Four screw jacks raise a vehicle's load deck. Each pushes on a tube that stands beside the deck's side rail, and this part passes the force from tube to rail.

Datum: jack axis x = 0, rail towards positive x; rail underside z = 0.
- Rail: stainless 304 box section, 80 by 40 by 5 mm, from x = 32 to 112, running along y. Its outer corners are rounded 10, so its underside is flat from x = 42 to 102.
- Tube: 52 mm diameter, top face at z = -12, M8 threads at y = ±18. Its screws come from above and must come out again for service.
- The four tube faces lie in one plane, and the deck must sit on all of them without strain.
- Force: 3.5 kN upward at each jack, a quarter of the lift motor's peak. A jam at one corner could put all 14 kN on one jack.
- Occasional splashes.
- 400 a year.

The jack pushes 32 beside the rail, so the part is a short cantilever. The rail's corner is rounded, so the plate first bears on it 10 further in, where the moment is 3.5 kN × 42 = 147 Nm. A plate 64 wide and 12 thick has a modulus of 1,536 mm³ there, which gives 96 MPa. A jam with 14 kN on one jack gives 383 MPa. That would bend a plate of the rail's 304, which yields at about 205. To spare it, the motor's current would have to hold the four jacks together under 7.5 kN, and the loaded deck alone needs about 5.8 kN. So the plate is of duplex stainless steel 1.4462, which yields at no less than 450 and stays straight in the jam.

It is laser-cut from duplex plate 15 thick, and welded under the rail with duplex filler, which suits both steels. The extra 3 is for milling. It reaches 62 under the rail, 52 of that against the flat, which gives long weld seams on both sides.

Welding pulls the deck frame out of true. So the undersides of all four are milled in one set-up afterwards, and the screw holes drilled with them. The tubes then meet one plane.

Two 9 holes at ±18 take the M8 screws with some play. They lie outside the rail, so a key reaches them from above. The plate extends 28 past the jack axis and covers the whole tube end.

CAD program (CadQuery, mm):

```python
"""Lift pad, of duplex stainless steel 1.4462: 304 would bend in a jam.
Here z = 0 is its underside, on the tube; the rail's underside lies at z = 12."""

import cadquery as cq

THICK = 12
TUBE_BOLT_R = 18

result = (
    cq.Workplane("XY")
    .box(94 + 28, 2 * 32, THICK, centered=(False, True, False))
    .translate((-28, 0, 0))
    .edges("|Z")
    .fillet(8)
)

TUBE_BOLTS = [(0, TUBE_BOLT_R), (0, -TUBE_BOLT_R)]

result = result.cut(
    cq.Workplane("XY").pushPoints(TUBE_BOLTS).circle(9 / 2).extrude(THICK)
)
```
